Each side of a cutting table's gantry has an upright motor on a welded truck. Cover it against sparks, dust and fingers. The cover rides along at 250 mm/s and bears no load. It must slide off horizontally, away from the upright, with the beam in place.

Datum: the truck's mid-length, the upright's inner face, and the truck plate's top.

- Truck plate: M5 threads at x ±66, 51 out.
- Upright: wall at 0, and a roof that ends 88 out, its underside 158 up. An 8 mm inside radius joins them.
- Two gussets fill x 47 to 53 on each side, up to 84 out.
- Motor: x −40 to 16, 117 high, with a plug on its +x side. It sits on a plate that swings a little; plate and motor come as far as 109.5 out.
- Beam: beyond the roof its foot, 164 up, covers only x −6 and upward on the right truck, and x 6 and downward on the left. On the same side a stop tab stands in x from 56.5 outward, 136 out and from 144 up, beside the cover's way off.

The same cover serves left and right, 200 a year.

Wall and truck plate already shield the motor on two sides, and the roof shields a third as far as 88 mm out. The cover only adds the other three, and a lip where the roof ends. It is a U of 1.5 mm DC01, laser-cut, folded and oiled. Being open toward the upright, it slides on and off horizontally.

Its sides stand 108 mm apart inside, which passes the gussets with 1 mm on each side. The back's inner face is 111.5 mm out, 2 mm beyond the farthest swing of the motor's plate.

The top edge is 157 mm up, 1 mm under the roof. The sides begin 11 mm from the wall, so they clear the 8 mm radius in the corner.

With a plain back, the top would have a gap of 23.5 mm between the roof's edge and the back, and the beam's foot covers only 60 of its 108 mm. Sparks and a finger would get in there. The back's top edge therefore has a lip 104 mm wide, folded toward the upright and 27 mm deep from the back's outer face. It ends 86 mm out, 2 mm in under the roof and 2 mm short of the gussets, and slides off 38.5 mm above the motor. The slits that remain are 1 mm under the roof and 2 mm at each end of the lip, too narrow for a finger.

At the foot of each side a 20 mm wide tab turns outward, with a 5.5 mm hole for an M5 screw. Both screws are thus outside the cover and can be reached with the motor in place.

The part in build123d (millimetres):

```python
"""Motor cover. Three sides round a Y motor, with a lip at the top, on two tabs; z = 0 is the truck plate's top, and y = 0 lies 3 out from the upright's inner face."""

from build123d import *

RIGHT, BACK, UP = Vector(1, 0, 0), Vector(0, 1, 0), Vector(0, 0, 1)
LEFT = -RIGHT
FRONT = -BACK
DOWN = -UP
SIDES = (-1, 1)
PLATE = 6
SKIN = 1.5  # panels, pans and covers; bent at one thickness
CLEAR = {3: 3.4, 4: 4.5, 5: 5.5, 6: 6.6, 8: 9, 10: 11}  # ISO 273 medium clearance holes
TUBE_H = 100
RAIL_Z = 774
BEAM_Z = 1055
FOOT_T = 8
FOOT_TOP = BEAM_Z - TUBE_H / 2
FOOT_Z = FOOT_TOP - FOOT_T
TRUCK_GAP = 3
DECK_IN = TUBE_H / 2 + TRUCK_GAP
DECK_OUT = DECK_IN + PLATE
UPRIGHT_TOP = FOOT_Z - RAIL_Z
COVER_HALF, COVER_Y, COVER_DEEP, COVER_TOP, COVER_TAB = 55.5, 110, 102, UPRIGHT_TOP - PLATE - 1, 20
COVER_SCREW = (66, 48)
COVER_LIP_W, COVER_LIP = 104, 27  # closes the top from the back to 2 in under the upright's roof


def fold(start, end, back, up, t, r, high):
    """A square bend and its flange. start to end is the sharp outside corner; the sheet lies toward back and ends r + t short of it."""
    start, end = Vector(start), Vector(end)
    with BuildPart() as flange:
        with BuildSketch(Plane(start, x_dir=back, z_dir=back.cross(up))):
            with Locations((r + t, r + t)):
                Circle(r + t)
                Circle(r, mode=Mode.SUBTRACT)
            Rectangle(r + t, r + t, align=Align.MIN, mode=Mode.INTERSECT)
            if high > r + t:
                with Locations((0, r + t)):
                    Rectangle(t, high - r - t, align=Align.MIN)
        extrude(amount=(end - start).length, dir=(end - start).normalized())
    return flange.part


def block(x0, x1, y0, y1, z0, z1):
    return Solid.make_box(x1 - x0, y1 - y0, z1 - z0, Plane((x0, y0, z0)))


bend, top, (screw_x, screw_y) = 2 * SKIN, COVER_TOP - DECK_OUT, COVER_SCREW
with BuildPart() as cover:
    add(block(bend - COVER_HALF, COVER_HALF - bend, COVER_Y - SKIN, COVER_Y, bend, top - bend))
    add(fold((-COVER_LIP_W / 2, COVER_Y, top), (COVER_LIP_W / 2, COVER_Y, top), DOWN, FRONT, SKIN, SKIN, COVER_LIP))
    for s in SIDES:
        add(fold((s * COVER_HALF, COVER_Y, bend), (s * COVER_HALF, COVER_Y, top), LEFT * s, FRONT, SKIN, SKIN, COVER_DEEP))
        x = s * (COVER_HALF - SKIN)
        add(fold((x, screw_y - COVER_TAB / 2, 0), (x, screw_y + COVER_TAB / 2, 0), UP, RIGHT * s, SKIN, SKIN, COVER_TAB))
    with Locations(*[(s * screw_x, screw_y) for s in SIDES]):
        Hole(CLEAR[5] / 2)

result = cover.part
```
